At each end of a pallet conveyor's two strands a chain turns round an idler, and its pin needs a support on the outer side. Take the pin's axis as datum. The beam's side plate, 8 mm thick, ends 40 mm behind it; the chain's outside reaches 40.5 mm ahead of it, and the lane's mouth is 55 mm ahead. Pallets pass 41 mm above. The pin has a head of 24 mm diameter and must go in and out from the outer side, held by a small keeper with one M5 screw 28 mm below the axis. Chain pull and a pallet's edge load the idler with 4.9 kN, of which this support takes about half. Quantity: 200 a year.

The pin must come out sideways, so the support is a plate with a hole that lets the whole head through: 24.4 mm for a head of 24. The head then bears in the plate's full 8 mm, and an idler can be changed without opening the beam.

The plate is laser-cut from S355 and welded to the end of the side plate. Its front edge is 43 mm ahead of the pin, 2.5 mm past the chain, and still 12 mm short of the lane's mouth. Its top stays 18 mm below the pallets, with the front corner rounded to 20 mm.

It is 78 mm high. With 2.5 kN acting 40 mm from the weld, the stress is 2,500 × 40 / (8 × 78²/6) = 12 MPa, so strength sets nothing here; stiffness and room for the keeper do. The keeper's M5 thread is tapped into the plate.

CAD program (CadQuery, mm):

```python
"""End plate. Y runs ahead from the pin's axis; Z is up from the top of the carrier's base plate, 127.2 below that axis."""

import cadquery as cq

PLATE = 8
PIN_HEAD = 24
CHAIN_END = 735
IDLER_Y = 695
TUBE_HALF = 655
IDLER_Z, KEEPER_DROP, END_PLATE_Z = 127.2, 28, (72, 150)

back, front, (foot, top) = TUBE_HALF - IDLER_Y, CHAIN_END - IDLER_Y + 3, END_PLATE_Z

plate = (
    cq.Workplane("YZ")
    .polyline([(back, foot), (front, foot), (front, top), (back, top)])
    .close()
    .extrude(PLATE / 2, both=True)
    .edges("|X and >Y and <Z").fillet(3)
    .edges("|X and >Y and >Z").fillet(20)
)

holes = (
    cq.Workplane("YZ")
    .moveTo(0, IDLER_Z).circle((PIN_HEAD + 0.4) / 2)
    .moveTo(0, IDLER_Z - KEEPER_DROP).circle(5 / 2)
    .extrude(PLATE, both=True)
)

result = plate.cut(holes)
```
